Thin film sucked into a vacuum cup's bellows shuts off its air. This insert must hold the film back.

Depths start at the cup's rim. From there a sealing cone, 39.4 mm across, slopes inward at 30 degrees; leave its outer 5 mm bare. Ten ribs, 1.6 mm wide and 36 degrees apart, stand on the cone with their inner ends on an 18 mm circle. The throat below is 18.2 mm clear. Behind it, from depth 11, a groove opens: at 20 mm diameter it spans depths 11.5 to 13.3, at 22 mm 12.0 to 12.8.

The insert goes in by hand from the rim and must neither turn nor fall out. It moves with the rim for at least 8 mm, then lands with about 31 N on a metal ring, 7.6 to 9.2 mm across, at depth 24.5. Even there it must pass more air than a 5.5 mm bore, which is open inside the ring and, through four 5 mm windows in its side, outside the ring too. Food contact, -40 to 200 °C. With spares, 10,000 a year.

A soft insert can squeeze through the throat and spring out behind it, so this is silicone, at 60 Shore A to keep the flange from folding back. Two plates press it, with a split middle plate for the waist.

The 22.2 mm flange fills the groove, coned in front to lead in and at 30 degrees behind to match the groove's face. The 16.6 mm waist clears the ribs. Ten fingers reach 27.6 mm across and leave about 6 mm of cone bare. The 2.8 mm slots between them take the ribs, with 0.6 mm each side, which stops turning.

Thirteen 1.9 mm holes pass 37 mm², against 24 mm² in the bore. Twelve lie on circles of 5.6 and 11.2 mm, so a centred ring misses them by only 0.05 mm. The foot sits 14.5 mm deep, which gives 10 mm of travel. At 31 N the ring presses with 1.5 MPa, so denting needs a test.

CAD program (FreeCAD, mm):

```python
"""Flower plug. Keeps film out of the bellows while air passes. Silicone, 60 Shore A.

z = 0 at the plug's foot, 14.5 mm below the cup's rim, and z rises toward the rim.
The cup's own heights count from the end of its neck, 40 mm below the rim.
"""

import math
import FreeCAD as App
import Part
from FreeCAD import Vector

CUP_H = 40
LIP_D = 40
LIP_ANGLE = 30  # of the sealing cone
LIP_FLAT = 0.3
FOLDS = 4
FOLD_PITCH = 5.1
FIRST_FOLD_Z = 12.3
CREST_H = 2.8
LAND_RISE = 0.15  # the faces of a fold lean 3 degrees
FLANK_ANGLE = 30
ROOT_D = 21
ROOT_R = 0.5
SMALL_R = 0.6
BLEND_R = 1
WALL = 0.9
RIBS = 10
SKID_H = 0.5  # low ribs hold the wall off the plug's flange: 24 mm2 of air way from the lip past the plug
FOLD_Z = [FIRST_FOLD_Z + k * FOLD_PITCH for k in range(FOLDS)]
LAND = CREST_H / 2 + LAND_RISE
THROAT_Z = FOLD_Z[-1] + FOLD_PITCH / 2
RIB_STEP = 360 / RIBS
PLUG_H = 12  # from the foot to the flat centre
PLUG_SUNK = 2.5  # of the flat centre under the lip
PLUG_D = 27.6
CENTRE_D = 15.8
HUMP_D = 20.6
HUMP_RISE = 1.3
DIP_D = 25.2
WAVE_R = 2
FINGER_EDGE = 0.5
FINGER_ROOT = 3  # thickness at the waist
SLOT_W = 2.8
SLOT_DEPTH = 4
WAIST_D = 16.6
FLANGE_D = 22.2
FLANGE_Z = 2.1
CONE_D = 17.6
FOOT_D = 16
FOOT_H = 0.3
HOLE_D = 1.9
HOLE_PITCH = 2.8
SPOKES = 6
PLUG_Z = CUP_H - PLUG_SUNK - PLUG_H  # its foot, above the end of the neck


def tan(degrees):
    return math.tan(math.radians(degrees))


def lip_face(r):
    """Height of the sealing cone at radius r. The tips of the plug's fingers lie on it."""
    return CUP_H - (LIP_D / 2 - LIP_FLAT - r) * tan(LIP_ANGLE)


def vee(inset):
    """Radii of the knee and of the point of a fold's V, on the skin (inset 0) or inside it (inset WALL)."""
    point = ROOT_D / 2 + ROOT_R - (ROOT_R + inset) / math.sin(math.radians(FLANK_ANGLE))
    return point + (FOLD_PITCH / 2 - LAND + inset) / tan(FLANK_ANGLE), point


def throat_face(r, inset=WALL):
    """Height of the flank under the throat at radius r, or of the skids on it, behind which the plug's flange catches."""
    return THROAT_Z - (r - vee(inset)[1]) * tan(FLANK_ANGLE)


def flange_back(r):
    """Height of the back of the plug's flange at radius r, above its foot."""
    return throat_face(r, WALL + SKID_H) - PLUG_Z


FINGER_Z = lip_face(PLUG_D / 2) - PLUG_Z  # underside of the plug's finger tips


def section(corners):
    """A section in the XZ plane through corners (r, z) or (r, z, radius)."""
    points = [Vector(corner[0], 0, corner[1]) for corner in corners]
    edges = []
    first = last = points[0]
    for i in range(1, len(corners)):
        point = points[i]
        if len(corners[i]) == 3:
            radius = corners[i][2]
            back = (points[i - 1] - point).normalize()
            ahead = (points[(i + 1) % len(points)] - point).normalize()
            half = back.getAngle(ahead) / 2
            reach = radius / math.tan(half)
            start = point + back * reach
            middle = point + (back + ahead).normalize() * (radius / math.sin(half) - radius)
            end = point + ahead * reach
            edges.append(Part.LineSegment(last, start).toShape())
            edges.append(Part.Arc(start, middle, end).toShape())
            last = end
        else:
            edges.append(Part.LineSegment(last, point).toShape())
            last = point
    edges.append(Part.LineSegment(last, first).toShape())
    return Part.Face(Part.Wire(edges))


def plug_spool():
    """The plug's round body: foot, coned flange, waist and waved disc."""
    profile = section([
        (0, 0), (FOOT_D / 2, 0), (FOOT_D / 2, FOOT_H), (CONE_D / 2, FOOT_H), (FLANGE_D / 2, FLANGE_Z),
        (FLANGE_D / 2, flange_back(FLANGE_D / 2)), (WAIST_D / 2, flange_back(WAIST_D / 2), BLEND_R),
        (WAIST_D / 2, PLUG_H - FINGER_ROOT, SMALL_R), (PLUG_D / 2, FINGER_Z), (PLUG_D / 2, FINGER_Z + FINGER_EDGE),
        (DIP_D / 2, FINGER_Z + FINGER_EDGE, WAVE_R), (HUMP_D / 2, PLUG_H + HUMP_RISE, WAVE_R),
        (CENTRE_D / 2, PLUG_H, WAVE_R), (0, PLUG_H)])
    # start in the middle of a slot, so that no seam splits a finger
    profile = profile.rotated(Vector(0, 0, 0), Vector(0, 0, 1), RIB_STEP / 2)
    return profile.revolve(Vector(0, 0, 0), Vector(0, 0, 1), 360)


def plug_slots():
    """Ten slots that part the disc into fingers, and take the cup's ribs."""
    slot = Part.makeBox(PLUG_D / 2, SLOT_W, PLUG_H, Vector(CENTRE_D / 2, -SLOT_W / 2, PLUG_H - SLOT_DEPTH))
    return [slot.rotated(Vector(0, 0, 0), Vector(0, 0, 1), (k + 0.5) * RIB_STEP) for k in range(RIBS)]


def plug_holes():
    """Thirteen air holes: one in the middle, two on each spoke."""
    holes = [Part.makeCylinder(HOLE_D / 2, PLUG_H)]
    for ring in (1, 2):
        for k in range(SPOKES):
            angle = math.radians(k * 360 / SPOKES)
            centre = Vector(math.cos(angle), math.sin(angle), 0) * (ring * HOLE_PITCH)
            holes.append(Part.makeCylinder(HOLE_D / 2, PLUG_H, centre))
    return holes


spool = plug_spool()
plug = spool.cut(plug_slots())
plug = plug.cut(plug_holes())

result = plug
Part.show(result)
```
